An operator turns a machine's support leg by hand to one of three settings, and a sprung pin drops in to hold it. Heights count from the lower mouth of the pin's guide.

- The guide has a 22 mm bore. A plug with a 10.2 mm hole closes it from 95 to 105.
- The leg's jaw is a 12 mm plate whose top is 3 mm below the mouth. Its holes are 22.3 mm.
- The spring sits in the bore under the plug, 15.6 mm inside, and is 55 mm long with the pin down.
- A pull knob lies on the pin's end at 105, held by an M6 screw.
- Lifted, the pin must clear the jaw, and it must not over-compress the spring.
- Slewing can load it sideways with 17 kN at the jaw.
- Mud, rain, frost. 80 a year.

Everything about this pin is round, so it is turned from 42CrMo4 bar in steps and zinc plated against rust.

The body is 21.93 mm across and slides in the guide. It reaches 14.5 mm below the mouth, which puts 11.5 mm of it in the jaw. The 17 kN gives 45 MPa in shear over 378 mm², and about 144 MPa in bending with the load 8.75 mm below the mouth. A 1 mm chamfer on the tip helps it find the hole.

At 40 mm the body ends in a shoulder for the spring, which leaves the 55 mm asked for. A 14 mm stem guides the coils from inside. At 82 mm the stem steps down to 10 mm to pass the plug. That step meets the plug after 13 mm of lift, when the tip stands 1.5 mm above the jaw, so the stop costs no extra part. The top is tapped M6 for the knob.

The part in build123d (millimetres):

```python
"""Lock pin."""

import math
from collections import namedtuple
from build123d import *

Eye = namedtuple("Eye", "x y r")  # in an outline: a lobe of radius r round a centre
RUN = 0.07
END_PLAY = 0.5
LEAD = 1
FLANGE = 2.5
EAR_BOTTOM = 520
LOCK_PIN = 22
LOCK_LIFT = 13
LOCK_HEIGHT = 105
LOCK_SHOULDER = 40
LOCK_PLUG = 95
LOCK_STEM = 10
JAW_T = 12
JAW_LOW = EAR_BOTTOM - FLANGE - END_PLAY - JAW_T


def turned(point, angle):
    """A point turned about the origin."""
    c, s = math.cos(math.radians(angle)), math.sin(math.radians(angle))
    return point[0] * c - point[1] * s, point[0] * s + point[1] * c


def heading(a, b):
    return math.degrees(math.atan2(b[1] - a[1], b[0] - a[0]))


def span(a, b):
    return math.dist(a[:2], b[:2])


def outline(*corners):
    """A face through corners: (x, y) is sharp, (x, y, r) is rounded, and an Eye is a lobe that the edges run into."""
    if sum(a[0] * b[1] - b[0] * a[1] for a, b in zip(corners, corners[1:] + corners[:1])) < 0:
        corners = corners[::-1]
    runs = []
    for a, b in zip(corners, corners[1:] + corners[:1]):
        ra, rb = (c.r if isinstance(c, Eye) else 0 for c in (a, b))
        way = Vector(turned((1, 0), heading(a, b) + math.degrees(math.asin((ra - rb) / span(a, b)))))
        out = Vector(way.Y, -way.X)
        runs.append([Vector(a[:2]) + out * ra, Vector(b[:2]) + out * rb, way])
    for corner, before, after in zip(corners, runs[-1:] + runs, runs):
        if len(corner) == 3 and not isinstance(corner, Eye):
            back = corner[2] * math.tan(math.radians(before[2].get_angle(after[2])) / 2)
            before[1], after[0] = before[1] - before[2] * back, after[0] + after[2] * back
    edges = []
    for before, (start, end, way) in zip(runs[-1:] + runs, runs):
        if (start - before[1]).length > 1e-6:
            edges.append(Edge.make_tangent_arc(before[1], before[2], start))
        if (end - start).dot(way) < -1e-6:
            raise ValueError(f"the radii beside {start} run into each other")
        if (end - start).length > 1e-6:
            edges.append(Edge.make_line(start, end))
    return Face(Wire(edges))


def lathe(*profile):
    """A revolve about z, from (radius, z) corners."""
    revolve(Plane.XZ * outline(*profile), Axis.Z)


radius, stem, tip, stop, top = (LOCK_PIN - RUN) / 2, LOCK_STEM / 2, JAW_LOW + END_PLAY - EAR_BOTTOM, LOCK_PLUG - LOCK_LIFT, LOCK_HEIGHT
with BuildPart() as pin:  # a spring holds it down in the jaw; the step on its stem ends its lift
    lathe((0, tip), (radius - LEAD, tip), (radius, tip + LEAD), (radius, LOCK_SHOULDER - 0.5), (radius - 0.5, LOCK_SHOULDER), (7, LOCK_SHOULDER), (7, stop), (stem, stop),
          (stem, top - 0.4), (stem - 0.4, top), (3, top), (3, top - 10), (2.5, top - 10), (2.5, top - 14), (0, top - 15.5))

result = pin.part
```
